- Carries all the sockets of a bench robot's foot. Users plug and unplug them by hand.
- Datum: panel centre, x across and y up.
- Foot: flat face 44 mm wide at its narrowest and at least 60 high, with a 37 × 44 mm window; M2.5 threads at x = ±15, y = ±26.
- To fit: two M12 × 1 round sockets with 16 mm flanges; one M12 × 1 push switch with a 14 mm flange; each with a nut behind, 14 across flats. One Ethernet socket, 16 × 14 mm body, and one USB socket, 10 × 5, both snapping in, with catches 1.9 mm behind their flanges. These flanges stand 0.8 mm past the body all round.
- Indoors.
- Yearly quantity: 1,500.

Five devices must share a 37 × 44 mm window, so the layout decides this part. The round sockets stand in one column at x = −9, 19 mm apart, which leaves 3 mm between their flanges. Switch, USB and Ethernet stand in a second column at x = 9, at y = 13, 0 and −12. The outermost nut corner then lies 17.1 mm from the centre line, inside the window's 18.5.

A flat plate with round and square holes is laser work, with no tool to pay for. The sheet is 5052-H32, 1.9 mm thick, because the snap-in sockets catch at that depth. Openings are cut 0.3 mm over the devices' sizes.

The outline is 42 × 58 mm with 3 mm corners. It stays on the foot's face and covers the window, with room above and below for the four screws. It is tumbled, so hands meet no burr.

The part in CadQuery (millimetres):

```python
"""Connector panel."""

import cadquery as cq

CUT_PLAY = 0.3  # in laser-cut openings
CLEAR = {2: 2.2, 2.5: 2.7, 3: 3.2, 4: 4.3, 5: 5.5}
PANEL_SIZE = (42, 58)
PANEL_THICK = 1.9
PANEL_SCREWS = (30, 52)
SUPPLY_AT, SIGNAL_AT, POWER_SWITCH_AT = (-9, 9), (-9, -10), (9, 13)  # on the panel
ETHERNET_AT = (9, -12)
ETHERNET_SIZE = (16, 14)
USB_AT = (9, 0)
USB_SIZE = (10, 5)
SOCKET_THREAD = 12


def make_panel():
    panel = (
        cq.Workplane("XY")
        .rect(*PANEL_SIZE)
        .extrude(PANEL_THICK)
        .edges("|Z")
        .fillet(3)
        .faces(">Z")
        .workplane(origin=(0, 0, PANEL_THICK))
        .pushPoints([SUPPLY_AT, SIGNAL_AT, POWER_SWITCH_AT])
        .hole(SOCKET_THREAD + CUT_PLAY)
    )
    for at, (width, height) in ((ETHERNET_AT, ETHERNET_SIZE), (USB_AT, USB_SIZE)):
        panel = panel.pushPoints([at]).rect(width + CUT_PLAY, height + CUT_PLAY).cutThruAll()
    return panel.rarray(*PANEL_SCREWS, 2, 2).hole(CLEAR[2.5])


result = make_panel()
```
